Carries the six supply and winding connections in a motor's terminal box, 400 V between neighbours.

- Six M5 x 25 hexagon screws serve as studs, heads down (8 mm flats, 3.5 high). They stand in two rows of three, 20 mm apart both ways, to suit links with 20 mm hole centres.
- Each stud takes 17.4 mm of nuts, lugs and washers above the board, tightened from above with one spanner.
- Mounting: two M4 threads in earthed metal on the board's centre line, 10 mm either side of its middle. M4 cap screws with 9 mm washers, 4.8 mm high together. Metal ribs cross beneath at both screws.
- Room from the middle: 33 mm one way and 40 the other along the rows, 20 mm to each side.
- Warm, with some damp.
- 20,000 a year.

The board has to insulate, stay hard under tightened nuts and not soften in a warm box. A glass-filled polyester compound does this, pressed from a weighed charge in a two-part mould. All walls are drafted and nothing is undercut.

It measures 58 x 38 x 10 mm. Hexagon pockets open underneath, 8.4 mm across flats, and keep the stud heads from turning. They are 6 mm deep, so the 3.5 mm heads end 2.5 mm above the earthed ribs' level. The 4 mm left above each head takes the clamping, and the stud still has 3.6 mm of thread to spare.

The mounting screws are earthed and stand among live studs. They sit in wells 5 mm deep, which hide screw and washer 0.2 mm below the top.

The part in FreeCAD (millimetres):

```python
"""Terminal board."""

import math

import FreeCAD as App
import Part
from FreeCAD import Vector

BOARD_L = 58
BOARD_W = 38
BOARD_T = 10
STUD_PITCH = 20
STUD_SEAT = 6
BOARD_SEAT = 5
LINK_HOLE = 5.3
STUDS = [(i * STUD_PITCH, side * STUD_PITCH / 2) for side in (-1, 1) for i in (-1, 0, 1)]
BOARD_SCREWS = [(side * STUD_PITCH / 2, 0) for side in (-1, 1)]


def rounded_rectangle(length, width, radius, z):
    """A centred rectangular wire with round corners at height z."""
    x, y = length / 2 - radius, width / 2 - radius
    corners = [(x, y, 0), (-x, y, 90), (-x, -y, 180), (x, -y, 270)]
    arcs = []
    for cx, cy, start in corners:
        points = []
        for angle in (start, start + 45, start + 90):
            a = math.radians(angle)
            points.append(Vector(cx + radius * math.cos(a), cy + radius * math.sin(a), z))
        arcs.append(points)
    edges = []
    for i, points in enumerate(arcs):
        edges.append(Part.Arc(*points).toShape())
        edges.append(Part.LineSegment(points[2], arcs[(i + 1) % 4][0]).toShape())
    return Part.Wire(edges)


def hexagon(x, y, z, apothem):
    """A hexagonal wire with a corner on +x, sized to its flats."""
    radius = apothem / math.cos(math.radians(30))
    points = [
        Vector(x + radius * math.cos(math.radians(a)), y + radius * math.sin(math.radians(a)), z)
        for a in range(0, 360, 60)
    ]
    return Part.makePolygon(points + [points[0]])


def block(length, width, radius, height, draft):
    """A drafted block with round corners that stands on the XY plane."""
    inset = height * math.tan(math.radians(draft))
    bottom = rounded_rectangle(length, width, radius, 0)
    top = rounded_rectangle(length - 2 * inset, width - 2 * inset, radius - inset, height)
    return Part.makeLoft([bottom, top], True, True)


board = block(BOARD_L, BOARD_W, 4, BOARD_T, 1.5)

pocket_inset = STUD_SEAT * math.tan(math.radians(1))
for x, y in STUDS:
    # pockets that keep the studs' heads from turning
    pocket = Part.makeLoft(
        [hexagon(x, y, 0, 4.2), hexagon(x, y, STUD_SEAT, 4.2 - pocket_inset)], True, True
    )
    board = board.cut(pocket)
    board = board.cut(
        Part.makeCone(LINK_HOLE / 2, LINK_HOLE / 2 + 0.1, BOARD_T - STUD_SEAT, Vector(x, y, STUD_SEAT))
    )

for x, y in BOARD_SCREWS:
    board = board.cut(Part.makeCone(2.15, 2.25, BOARD_SEAT, Vector(x, y, 0)))
    board = board.cut(Part.makeCone(4.65, 4.8, BOARD_T - BOARD_SEAT, Vector(x, y, BOARD_SEAT)))

result = board
Part.show(result)
```
